- Driven rotor of an oil-injected screw compressor, 600 a year.
- Meshes on 110 mm centres with a five-lobe male rotor: tips Ø155, roots Ø95, 240 long, twisted 300°. The male turns at 2,970 rpm, this one at 2,475.
- Positions from the casing's discharge face, plus toward suction:
  - rotor bore Ø125.2, from 0 to 240.4
  - bores for the necks: Ø45.3 from 0 to −36, Ø46 from 240.4 to 252
  - roller bearing 35 × 72 × 17, from 258 to 275
  - roller bearing, then four-point ball bearing, each 35 × 80 × 21, from −40 to −82
  - lock nut M35 × 1.5, 9 wide, behind them
- A picked shim, about 1 thick, sets a discharge end gap of 0.06.
- Room ends at −116 and 278.
- Gas reaches 11 bar. Over the whole side that would be 1.1 × 125 × 240 = 33 kN; the true load is lower, as only the discharge end sees full pressure.
- Oil mist up to 110 °C.

Five male lobes and a 5:6 speed ratio call for six flutes, on a pitch circle of Ø120 against the male's Ø100. The twist is 300 × 5/6 = 250°, of opposite hand, so the pair meshes along its whole length. One common rack generates both profiles; set 0.06 into each rotor, it leaves an even gap of 0.12 in cross-section, which is about 0.08 square to the steep, twisted flanks. The tips are Ø124.88 and run 0.16 from the bore.

C45 bar is turned, the flutes are milled, and the journals are ground between the centres left in both ends. Rotor and shaft are one piece, so nothing can slip or run out.

The Ø45 necks give the Ø35 bearings a 5 mm shoulder. The rear shoulder stands at −39, which leaves 1 mm for the shim. Journals of Ø35.02 grip the inner rings.

Even with the full 33 kN, the rear neck sees 15.3 kN × 50.5 mm / (π/32 × 45³) = 86 MPa.

The part in build123d (millimetres):

```python
"""Female rotor."""

from math import cos, degrees, pi, radians, sin, tan
from build123d import *

X = Vector(1, 0, 0)
Z = Vector(0, 0, 1)
CUT = Mode.SUBTRACT
KEYS = {24: (8, 7, 4, 3.3), 45: (14, 9, 5.5, 3.8), 55: (16, 10, 6, 4.3)}  # DIN 6885: width, height, depth in shaft and hub
MALE_LOBES, FEMALE_LOBES, CENTRES, ROTOR_L, WRAP = 5, 6, 110, 240, 300
LOBE_TIP, LOBE_ROOT = 27.5, -2.5  # above the male's pitch circle
RACK_TRAIL, RACK_LEAD = (-22, -11), (31, 20)  # the generating rack's flanks, at root and tip
RACK_KNEE = (-19.5, 8.5)  # the trailing flank is steep up to here, so that the sealing line comes within 7 of the bores' cusp and the blow-hole is small
FLANK_GAP = 0.06
END_GAP = 0.06
MALE_FRONT, FEMALE_FRONT = (50, 90, 20), (35, 72, 17)  # NU210, NU207
MALE_REAR, FEMALE_REAR = (45, 100, 25), (35, 80, 21)  # NU309 and QJ309, NU307 and QJ307
FRONT_SEAT = 258
REAR_SEAT = -40
SHIM_T = 1
LOCK_THREAD_L = 14
MALE_NECK = 60
FEMALE_NECK = 45
SEAT_GRIP = 0.02
CENTRE_HOLE = 8
ROTOR_SHAFT = 45
HUB_X = 335
HUB_L = 65
HUB_KEY_L = 56


def route(points, radii, close=False):
    """Straight runs through the points, with an arc of the given radius at each corner; a negative one is a chamfer."""
    points, ends, edges = [Vector(p) for p in points], [], []
    for k, (p, r) in enumerate(zip(points, radii)):
        if r:
            a, b = (points[k - 1] - p).normalized(), (points[(k + 1) % len(points)] - p).normalized()
            half = radians(a.get_angle(b)) / 2
            arc = (p + a * (r / tan(half)), p + (a + b).normalized() * (r / sin(half) - r), p + b * (r / tan(half)))
            ends.append(arc if r > 0 else (p - a * r, p - b * r))
        else:
            ends.append((p,))
    for here, onward in zip(ends, ends[1:] + ends[:1] * close):
        if len(here) > 1:
            edges.append(Edge.make_three_point_arc(*here) if len(here) == 3 else Edge.make_line(*here))
        if (onward[0] - here[-1]).length > 1e-6:
            edges.append(Edge.make_line(here[-1], onward[0]))
    return Wire(edges)


def outline(points):
    """A sketch through (u, v) or (u, v, corner radius)."""
    face = Face(route([p[:2] for p in points], [p[2] if len(p) > 2 else 0 for p in points], close=True))
    return face if face.normal_at().Z > 0 else -face


def span(us, vs, r=0):
    return outline([(us[0], vs[0], r), (us[1], vs[0], r), (us[1], vs[1], r), (us[0], vs[1], r)])


def oblong(w, h, r=0, at=(0, 0)):
    return span((at[0] - w / 2, at[0] + w / 2), (at[1] - h / 2, at[1] + h / 2), r)


def prism(sketches, start, end, on=Plane.XY, mode=Mode.ADD, taper=0):
    """Extrudes a sketch, or several, from start to end along the plane's normal."""
    faces = [on.offset(start) * s for s in (sketches if isinstance(sketches, list) else [sketches])]
    extrude(Sketch(faces), abs(end - start), dir=on.z_dir * (1 if end > start else -1), taper=taper, mode=mode)


def turned(profile, on=Plane.XY, mode=Mode.ADD):
    """Revolves (radius, height) or (radius, height, corner radius) about the plane's normal."""
    revolve(on.location * (Plane.XZ * outline(profile)), Axis(on.origin, on.z_dir), mode=mode)


def keyseat(d, middle, length, on):
    """A closed keyseat in a shaft along the plane's normal, on the plane's +y side."""
    width, _, depth, _ = KEYS[d]
    top = Plane(on.origin + on.z_dir * middle, x_dir=on.z_dir, z_dir=on.y_dir)
    prism(oblong(length, width, width / 2), d / 2 - depth, d / 2, top, CUT)


SIDE = Plane.YZ


def rotor_section(lobes, side):
    """The asymmetric profile that one rack of five parabolas generates on either rotor; side is 1 for the male, -1 for the female."""
    r = CENTRES * lobes / (MALE_LOBES + FEMALE_LOBES)
    pitch = 2 * pi * r / lobes
    trail, lead = ([Vector(root, LOBE_ROOT), Vector(tip, LOBE_TIP)] for root, tip in (RACK_TRAIL, RACK_LEAD))
    valley, knee = Vector((RACK_TRAIL[0] + RACK_LEAD[0] - pitch) / 2, LOBE_ROOT), Vector(RACK_KNEE)
    rack = [valley, trail[0], trail[0] * 0.7 + knee * 0.3, knee, knee * 0.6 + trail[1] * 0.4, trail[1], Vector(0, LOBE_TIP),
            lead[1], lead[0] * 0.9 + lead[1] * 0.1, lead[0], valley + X * pitch]
    edges = []
    for lobe in range(lobes):
        for a, b, c in zip(rack[0::2], rack[1::2], rack[2::2]):
            points = []
            for t in ((1 - cos(pi * k / 16)) / 2 for k in range(17)):
                way = ((b - a) * (1 - t) + (c - b) * t).normalized()
                p = a * (1 - t) ** 2 + b * (2 * t * (1 - t)) + c * t**2 + way.cross(Z) * (side * FLANK_GAP)
                contact = -p.Y * way.Y / way.X  # the common normal passes through the pitch point
                q = Vector(r + side * p.Y, contact).rotate(Axis.Z, degrees((p.X - contact + lobe * pitch) / r))
                points.append(Vector(END_GAP, -side * q.X, q.Y))
            edges.append(Edge.make_spline(points))
    return Face(Wire(edges))


def rotor_ends(male, stock=0):
    """The turned profiles behind the lobes, for two bearings and a lock nut, and before them; stock is left on the journals."""
    neck, rear, front = (MALE_NECK / 2, MALE_REAR, MALE_FRONT) if male else (FEMALE_NECK / 2, FEMALE_REAR, FEMALE_FRONT)
    seat, journal = ((size[0] + SEAT_GRIP) / 2 + stock for size in (rear, front))
    r, nut, lead, cone = rear[0] / 2, REAR_SEAT - 2 * rear[2], -1 - stock, CENTRE_HOLE / 2 * tan(radians(60))
    start, end = nut - LOCK_THREAD_L, HUB_X + HUB_L if male else FRONT_SEAT + front[2] + 1
    behind = [(0, start + cone), (CENTRE_HOLE / 2, start), (r, start, -1.5), (r, nut - 1), (r - 1.2, nut - 1), (r - 1.2, nut + 2), (seat, nut + 2, lead), (seat, REAR_SEAT + SHIM_T),
              (neck, REAR_SEAT + SHIM_T, -0.5), (neck, END_GAP)]
    nose = [(journal, HUB_X, lead), (ROTOR_SHAFT / 2 + stock, HUB_X), (ROTOR_SHAFT / 2 + stock, end, lead)] if male else [(journal, end, lead)]
    return behind, [(neck, ROTOR_L), (neck, FRONT_SEAT, -0.5), (journal, FRONT_SEAT), *nose, (CENTRE_HOLE / 2, end), (0, end - cone)]


male = False

lobes, side = (MALE_LOBES, 1) if male else (FEMALE_LOBES, -1)
behind, before = rotor_ends(male)
with BuildPart() as rotor:
    add(Solid.extrude_linear_with_rotation(rotor_section(lobes, side), X * END_GAP, X * (ROTOR_L - END_GAP), -side * WRAP * MALE_LOBES / lobes))
    turned([*behind, (0, END_GAP)], SIDE)
    turned([(0, ROTOR_L), *before], SIDE)
    if male:
        keyseat(ROTOR_SHAFT, HUB_X + HUB_L / 2, HUB_KEY_L, SIDE)

result = rotor.part
```
